Two tiny ball bearings on a motor shaft are pushed apart by a spring washer with 4 N. Something has to hold the rear one on the shaft, for good, in a gimbal that vibrates in flight.

What it meets, measured from the shaft's rear end:
- the shaft, Ø3.98, smooth, with a 0.15 chamfer at its end;
- the rear bearing's inner ring, Ø4.9 outside, with its face at 0.7;
- the bearing's shield, sunk 0.15 below that face, and its fixed outer ring, which begins at Ø6.1; neither may be touched;
- the bore round it, Ø7.0, which stands still.

Nothing may stand out behind the shaft's end. The shaft's wall is only 0.5 thick, so it can't take a deep groove. 20,000 a year.

A snap ring would need a groove in a 0.5 mm wall, so I use a plain ring bonded to the shaft. It is turned from free-cutting brass, which parts off cleanly at this size.

The bore is Ø4.0, a play of 0.02 for the compound. The ring is 0.7 long and fills the space between the bearing and the shaft's end without standing out. The chamfer at the shaft's end takes 0.15 of that length from the bond, which covers π × 4 × 0.55 = 6.9 mm², so 4 N puts only 0.58 MPa on it.

At Ø5.6 outside, the wall is 0.8, stout enough to handle, and the ring stays inside the outer ring's Ø6.1. It does reach over the shield, but that is sunk by 0.15. The outer edge toward the bearing is chamfered by 0.15, which gives a little more room there.

The model, in CadQuery:

```python
"""Retainer."""

import cadquery as cq

BEARING_BORE = 4.0  # MR74ZZ
RETAINER_L = 0.7
RETAINER_WALL = 0.8
EDGE_BREAK = 0.15

result = (
    cq.Workplane("XY")
    .circle(BEARING_BORE / 2 + RETAINER_WALL)
    .extrude(RETAINER_L)
    .faces(">Z").edges().chamfer(EDGE_BREAK)
    .faces(">Z").workplane(origin=(0, 0, 0))
    .hole(BEARING_BORE)
)
```
